Inside a robot joint, one part must hold a motor's stator in line with its shaft and fix both to the reducer. Positions run along the shaft from the reducer's rear face.

- Reducer: a 70 mm recess, 2.3 deep, in that face.
- Shaft seal: 32 outside, from -2 to 2.
- Front bearing: 37 outside, 7 wide, from 5 to 12, put in from the rear.
- Stator: steel, 72 outside, from 17 to 37; windings stand out 3 at each end. Its 3 mm lead leaves sideways at 38.5.
- A rear flange closes the part at 43 and centres in the bore that holds the stator.
- Three M3 screws on a 78 circle run from that flange into the reducer.

All of it slides through an 84 mm bore, where a 5 mm groove lets the lead past, 30° round from one of the screws. Motor torque peaks near 2 N m, and the part warms from 20 to 80 °C. We need 180 a year.

Everything here is concentric, so it is turned from 6061-T6 bar, which also carries the stator's heat outwards. Seal seat, 37 mm bearing seat and 72.06 mm stator bore share one axis, and a 69.96 mm register centres them in the reducer.

The stator is bonded, not pressed. Over 60 K the aluminium bore grows 72 x 11.6e-6 x 60 = 0.05 mm more than the steel, and a light press fit would let go. The 0.06 mm of play takes retaining compound. A step 1.5 mm high stops the stator at 17 mm and leaves room for its windings.

The outside is 83.6 mm, to slide through the 84 mm bore. That leaves a wall of 5.8 mm, through which the three screws run full length in 3.6 mm holes. They leave only 1.0 mm of metal outside and 1.2 inside, so the drill must start true. A 5 mm side hole passes the lead with a rubber bush round it.

The model, in CadQuery:

```python
"""Large motor sleeve. Holds seal, front bearing and stator, which is bonded because the sleeve grows 0.05 more than it when hot.
Z runs along the shaft toward the rear flange, and the reducer's rear face is z = -22: add 22 to a z here for the position in the brief."""

import cadquery as cq

SLIP = 0.04
BOND = 0.06
gear_body, gear_back, register = 84, -22, 70
bearing_d, bearing_w, bearing_z, seal_d = 37, 7, -17, 32
stator, stack_z, sleeve_end = 72, -5, 21
tie_hole, tie_circle, lead = 3.6, 78, 3
TIE_AT = 30
lead_z = sleeve_end - 3 - lead / 2

outside, bore, seat_end, relief = gear_body - 0.4, stator + BOND, bearing_z + bearing_w, bearing_d - 2.5
spigot, front = register - SLIP, gear_back - 2
edge = 0.3

# Half section, as (radius, z)
section = [
    (seal_d / 2 + edge, front),
    (spigot / 2 - 0.5, front),
    (spigot / 2, front + 0.5),
    (spigot / 2, gear_back),
    (outside / 2 - edge, gear_back),
    (outside / 2, gear_back + edge),
    (outside / 2, sleeve_end - edge),
    (outside / 2 - edge, sleeve_end),
    (bore / 2 + edge, sleeve_end),
    (bore / 2, sleeve_end - edge),
    (bore / 2, stack_z),
    ((stator - 3) / 2, stack_z),
    ((stator - 3) / 2, seat_end),
    (bearing_d / 2 + edge, seat_end),
    (bearing_d / 2, seat_end - edge),
    (bearing_d / 2, bearing_z),
    (relief / 2, bearing_z),
    (relief / 2, bearing_z - 1),
    (seal_d / 2, bearing_z - 1),
    (seal_d / 2, front + edge),
]
sleeve = cq.Workplane("XZ").polyline(section).close().revolve(360, (0, 0, 0), (0, 1, 0))

# Tie screw holes
ties = (
    cq.Workplane("XY", origin=(0, 0, sleeve_end + 0.5))
    .polarArray(tie_circle / 2, TIE_AT, 360, 3)
    .circle(tie_hole / 2)
    .extrude(-(sleeve_end - gear_back + 1.5))
)

# Lead hole through the -X wall
lead_hole = (
    cq.Workplane("YZ", origin=(-outside / 2 - 0.5, 0, lead_z))
    .circle((lead + 2) / 2)
    .extrude((outside - bore) / 2 + 1.5)
)

result = sleeve.cut(ties).cut(lead_hole)
```
